- Holds a folded doll stroller shut while it is carried or hung up; one per stroller, 100,000 a year.
- Fixed to the handle, an 11 mm tube, by a 4 mm rivet through the tube. Datum: the tube's axis at that rivet.
- When the stroller is folded, the front leg, also an 11 mm tube, arrives square to the handle's length and comes to rest nearly parallel to it. The axis of its straight part then passes 20.4 mm from the datum, at right angles to the rivet. From 6.5 mm before the datum the leg bends away from the handle, with a radius of 45 mm on its axis.
- It must catch by a push, and let go by a pull, without tools, for years.
- The folded stroller weighs about 0.9 kg.
- It can be slid along the handle from the end before other pieces are fitted.

A snap that is worked for years needs a springy plastic that doesn't creep much, so the clip is acetal. It is a closed ring round the handle with two jaws for the leg, 13 mm long. Moulded along the tube's axis, its whole outline comes from a straight pull; only the rivet hole needs a side pin.

The jaws are 1.3 mm thick and stand 11.3 mm apart. Beads at their tips narrow the mouth to 9.7 mm, so the 11 mm leg spreads each jaw by 0.65 mm. Over a free length of 10.6 mm that strains the root by 1.5 × 1.3 × 0.65/10.6² = 1.1%, which acetal takes repeatedly. The bead centres lie 5 mm beyond the axis of the leg's straight part, so the jaws close again behind it where the bend begins. At the clip's other end the bend brings the leg 2 mm nearer the beads, which still clear it by √(5.95² + 3²) − 5.5 − 1.1 = 0.06 mm. With the bead centres at 4 mm the leg would hold each jaw about 0.3 mm open there, a standing strain of 1.5 × 1.3 × 0.3/9.6² = 0.6%, under which acetal slowly creeps.

A 1.3 mm floor seats the leg, and the space between floor and ring is hollow to keep the walls even. Only the two corners beside the ring stay solid, about 3.5 mm across, and may show sink marks. The holding force needs a test.

CAD program (OpenSCAD, mm):

```openscad
// Fold clip. Its jaws snap over the front leg when the frame is folded.

$fn = 96;

TUBE = 11;
TUBE_R = TUBE / 2;
HOLE = 4.3;
GAP = 0.1;  // between the leg and the floor that seats it
DRAFT = 0.6;
BORE = 11.3;
OFFSET = 16.5;  // of the front leg and of the rear leg's pivot under the handle tube
CLIP_AT = 221;
FOLD = 179;
CLIP_W = 13;
CLIP = 14;
JAW = 1.3;
BEAD_R = 1.1;
BEAD_AT = 5;
CLIP_MOUTH = 9.7;
CLIP_REACH = (OFFSET + CLIP_AT * sin(FOLD)) / -cos(FOLD);  // to the front leg, when folded

eps = 0.01;
length = CLIP_REACH + BEAD_AT;
bead_x = CLIP_MOUTH / 2 + BEAD_R;
bead_foot = length - sqrt(pow(BEAD_R, 2) - pow(bead_x - BORE / 2, 2));  // where the bead meets the jaw's inside
seat = CLIP_REACH - TUBE_R - GAP;
pocket = CLIP_REACH - TUBE_R - CLIP / 2 - JAW - GAP;

half = CLIP_W / 2;
inset = half * tan(DRAFT);
cut_h = half + eps;
flare = cut_h * tan(DRAFT);

module both_halves() {
    children();
    mirror([0, 0, 1]) children();
}

// Narrows away from the middle plane
module boss(r) {
    cylinder(h = half, r1 = r, r2 = r - inset);
}

module block(w, l) {
    translate([0, l / 2, 0])
        linear_extrude(height = half, scale = [1 - 2 * inset / w, 1 - 2 * inset / l])
            square([w, l], center = true);
}

// Widens away from the middle plane, with rounded corners
module opening(w, from, to) {
    hull()
        for (x = [-w / 2, w / 2], y = [from, to])
            translate([x, y, 0]) cylinder(h = cut_h, r1 = 0, r2 = flare);
}

module body() {
    both_halves() {
        boss(CLIP / 2);
        block(BORE + 2 * JAW, length);
    }
}

module pockets() {
    both_halves() {
        cylinder(h = cut_h, r1 = BORE / 2, r2 = BORE / 2 + flare);
        opening(BORE, CLIP / 2, CLIP / 2 + pocket);
    }
}

module leg_seat() {
    both_halves() opening(BORE, seat, bead_foot);
    // between the beads
    translate([-BORE / 2, bead_foot - 1, -cut_h])
        cube([BORE, length - bead_foot + 2, 2 * cut_h]);
}

module beads() {
    both_halves()
        for (x = [-bead_x, bead_x])
            translate([x, length, 0]) boss(BEAD_R);
}

union() {
    difference() {
        body();
        leg_seat();  // the leg's seat
        pockets();
        rotate([0, 90, 0]) cylinder(h = 2 * CLIP, d = HOLE, center = true);
    }
    beads();
}
```
